A technician pulls a rack server forward out of its rack by two handles, one on each mounting ear, with up to 150 N on a single handle. The ear is 2 mm steel with two countersunk holes for M3 screws, one 28 mm above the other, entered from behind. The 12.5 mm knob of a thumbscrew stands 25.7 mm below the middle between these holes and must stay free to turn. The handle is touched often and seen from the front. Yearly need: 6,000.

Bent rod does this with one piece and no tooling beyond a bender. I take 5 mm mild steel. With 150 N in the middle of the 28 mm span, treated as a simple beam, the moment is 1,050 N·mm and the stress 86 MPa, well under the 235 MPa yield.

The loop stands 22 mm out to the rod's centre, which leaves 19.5 mm behind it for a finger. The bends have a 10 mm centre-line radius, twice the rod's diameter. That leaves 12 mm of straight leg at each end, enough for a core hole 8.5 mm deep with 7 mm of M3 thread, clear of the bend. The thread leaves 1 mm of wall round it, and each screw carries only about 75 N.

The rod is bent first, then drilled and tapped, so both holes are square to the ear. Chrome plating stands up to hands.

CAD program (CadQuery, mm):

```python
"""Handle."""

import cadquery as cq

M3 = 3
HANDLE_D = 5
HANDLE_SPAN = 28
HANDLE_OUT = 22
HANDLE_R = 10
HANDLE_TAP = 7

half = HANDLE_SPAN / 2
ends = [(0, -half), (0, half)]

path = (
    cq.Workplane("YZ")
    .moveTo(0, -half)
    .lineTo(-HANDLE_OUT + HANDLE_R, -half)
    .tangentArcPoint((-HANDLE_OUT, -half + HANDLE_R), relative=False)
    .lineTo(-HANDLE_OUT, half - HANDLE_R)
    .tangentArcPoint((-HANDLE_OUT + HANDLE_R, half), relative=False)
    .lineTo(0, half)
)
handle = cq.Workplane("XZ").moveTo(0, -half).circle(HANDLE_D / 2).sweep(path)
handle = handle.cut(cq.Workplane("XZ").pushPoints(ends).circle(M3 / 2).extrude(HANDLE_TAP))
handle = handle.cut(cq.Workplane("XZ").pushPoints(ends).circle((M3 - 0.5) / 2).extrude(HANDLE_TAP + 1.5))

result = handle
```
